- Carries the battery under a toy quadcopter; a child changes it from behind, without tools.
- Battery: soft pouch, 42.5 x 20 x 7.5 mm, 10.5 g. It may swell by 0.5 mm, and its leads leave the rear end.
- Datum: craft centre, x aft, z up. Battery in place: x -17.8 to 24.7, z -13 to -5.5.
- Frame above: flat underside at z -3.5. Two rails roof the battery at z -5.
- Fixing points: 1.7 mm screws at (0, ±21), driven from below; two round pegs, 3.6 mm across and 2.2 mm long, at (0, ±16).
- A foam pad, 2.8 mm thick when squeezed, lies ahead of the battery and pushes it back with about 4 N.
- The battery must stay in through crashes from 1.5 m.
- One side slide at most in the mould; 100,000 a year.

A catch that bends at every battery change calls for nylon, and PA6 moulds it in one piece with the bay.

The bay is 20.6 mm wide, 0.3 mm clear of the pouch at each side, with 0.7 mm floor and sides. The front wall is 0.8 mm, as it takes the battery in a crash. The mouth flares by 30° to lead the battery in, and the side walls end 6 to 7 mm short so that fingers can pinch it.

The catch is a tongue of the floor, 13 mm wide and 1.4 mm thick, with a square hook 1.8 mm high behind the battery. Riding over it strains the root by at most 1.5 x 1.4 x 1.8 / 13.5² = 2.1%. A bridge below stops the tongue after 2.2 mm, which limits how far a child can bend it. One slide from behind forms that gap.

Two ears, 1 mm thick, take the screws. Holes of 3.8 mm over the pegs locate them.

CAD program (CadQuery, mm):

```python
"""Cell holder."""

import math
import cadquery as cq

DRAFT, SHUT_OFF = 0.7, 4                    # on walls, and where steel of the mould shuts on steel
PLAY = 0.2                                  # between mouldings: twice their tolerance
KEEL = -3.5
CLEAR = 1.9
BOSS_D = 3.6
WING_SCREW = 21
BOARD_SCREW = 16
POUCH_L = 40
PROTECTION_L = 2.5
CELL_W = 20
CELL_FOOT = -13
CELL_PLAY = 0.3
BAY_FRONT, BAY_MOUTH, BAY_R = -20.6, 18, 1  # the side walls end early, so that the cell's end can be pinched
BAY_WALL, BAY_END = 0.7, 0.8                # floor and sides; the front wall, which takes a crash
FLARE_L, FLARE = 2.6, 30                    # lead-in of the side walls
EAR_L, EAR_T = 20, 1
PAD_T = 4
PAD_SQUEEZE = 1.2
CATCH_L, CATCH_W, CATCH_T, CATCH_H, CATCH_SLOT = 13.5, 13, 1.4, 1.8, 1     # 3.5 N on its tab frees the cell, with a strain of 1.2%
CATCH_LAND, CATCH_RAMP, CATCH_TAB = 0.6, 3.4, 6.2   # behind the hook's face
CATCH_ROOT = 4                              # a band of the floor, as thick as the tongue, ties it to the side walls
STOP_L, STOP_T, STOP_GAP = 4, 1.2, 2.2      # a bridge under the hook ends its travel
CELL_L = POUCH_L + PROTECTION_L
CELL_FRONT = BAY_FRONT + PAD_T - PAD_SQUEEZE
CELL_END, BAY_FOOT = CELL_FRONT + CELL_L, CELL_FOOT - BAY_WALL
SIDES = (1, -1)


def both_sides(half):
    """A whole outline from its half at +y."""
    return [(x, -y) for x, y in half] + half[::-1]


def slab(profile, half):
    """A side view (x, z), drawn out to both sides."""
    return cq.Workplane("XZ").polyline(profile).close().extrude(half, both=True)


def bay(share):
    """The room for the cell, grown by a share of its walls. Its sides flare at the mouth, and it runs on behind."""
    wall, front = share * BAY_WALL, BAY_FRONT - share * BAY_END
    half, flare = CELL_W / 2 + CELL_PLAY + wall, BAY_MOUTH - FLARE_L - wall * math.tan(math.radians(FLARE / 2))
    sections = []
    for z in (CELL_FOOT - wall, KEEL):
        lean = (z - CELL_FOOT) * math.tan(math.radians(DRAFT))
        wide = half + lean + (CELL_END - flare) * math.tan(math.radians(FLARE))
        outline = both_sides([(front - lean, half + lean), (flare, half + lean), (CELL_END, wide)])
        section = cq.Sketch().polygon(outline + outline[:1]).vertices("<X").fillet(BAY_R + wall + lean)
        sections.append(section.moved(cq.Location((0, 0, z))))
    return cq.Workplane("XY").placeSketch(*sections).loft(ruled=True)


def behind_mouth(foot):
    """All that lies behind the bay's side walls, above foot."""
    lean = lambda z: BAY_MOUTH - (z - KEEL) * math.tan(math.radians(SHUT_OFF))
    return slab([(lean(foot), foot), (60, foot), (60, 0), (lean(0), 0)], 60)


def make_holder():
    side_wall, cheek = CELL_W / 2 + CELL_PLAY + BAY_WALL / 2, CATCH_W / 2 + CATCH_SLOT
    root, under, stop = CELL_END - CATCH_L, CELL_FOOT - CATCH_T, CELL_FOOT - CATCH_T - STOP_GAP
    ear = [(EAR_L / 2, side_wall + 1), (2.6, WING_SCREW + 2.6)]
    ears = (
        cq.Workplane("XY", origin=(0, 0, KEEL))
        .polyline(both_sides([(-x, y) for x, y in ear] + ear[::-1])).close()
        .pushPoints([(0, side * BOARD_SCREW) for side in SIDES]).circle((BOSS_D + PLAY) / 2)
        .pushPoints([(0, side * WING_SCREW) for side in SIDES]).circle(CLEAR / 2)
        .extrude(-EAR_T)
    )
    floor_end = (
        cq.Workplane("XY", origin=(0, 0, BAY_FOOT))
        .polyline(both_sides([(BAY_MOUTH, side_wall + 1.5), (CELL_END, cheek + STOP_T)])).close()
        .extrude(BAY_WALL)
    )
    catch_room = (
        cq.Workplane("XY", origin=(root, 0, BAY_FOOT))
        .box(CATCH_L, 2 * cheek, BAY_WALL, centered=(False, True, False))
    )
    holder = bay(1).union(ears).cut(bay(0)).cut(behind_mouth(BAY_FOOT)).union(floor_end).cut(catch_room)

    # The catch: a tongue of the floor with a square hook, a ramp and a tab for the finger
    holder = holder.union(slab([(root - CATCH_ROOT - 2, BAY_FOOT), (root - CATCH_ROOT, under), (root, under), (root, BAY_FOOT)], side_wall + BAY_WALL / 2))
    holder = holder.union(slab([(root, under), (CELL_END - STOP_L, under), (CELL_END + CATCH_TAB, under + 0.15), (CELL_END + CATCH_TAB, CELL_FOOT),
                                (CELL_END + CATCH_LAND + CATCH_RAMP, CELL_FOOT), (CELL_END + CATCH_LAND, CELL_FOOT + CATCH_H), (CELL_END, CELL_FOOT + CATCH_H),
                                (CELL_END, CELL_FOOT), (root, CELL_FOOT)], CATCH_W / 2))

    # Its stop: a bridge between two cheeks
    holder = holder.union(slab([(CELL_END - STOP_L, stop - STOP_T), (CELL_END, stop - STOP_T), (CELL_END, stop), (CELL_END - STOP_L, stop + 0.4)], cheek))
    cheek_plate = slab([(root, BAY_FOOT), (root, under), (CELL_END - STOP_L, stop - STOP_T), (CELL_END, stop - STOP_T), (CELL_END, BAY_FOOT)], STOP_T / 2)
    for side in SIDES:
        holder = holder.union(cheek_plate.translate((0, side * (cheek + STOP_T / 2), 0)))
    return holder


result = make_holder()
```
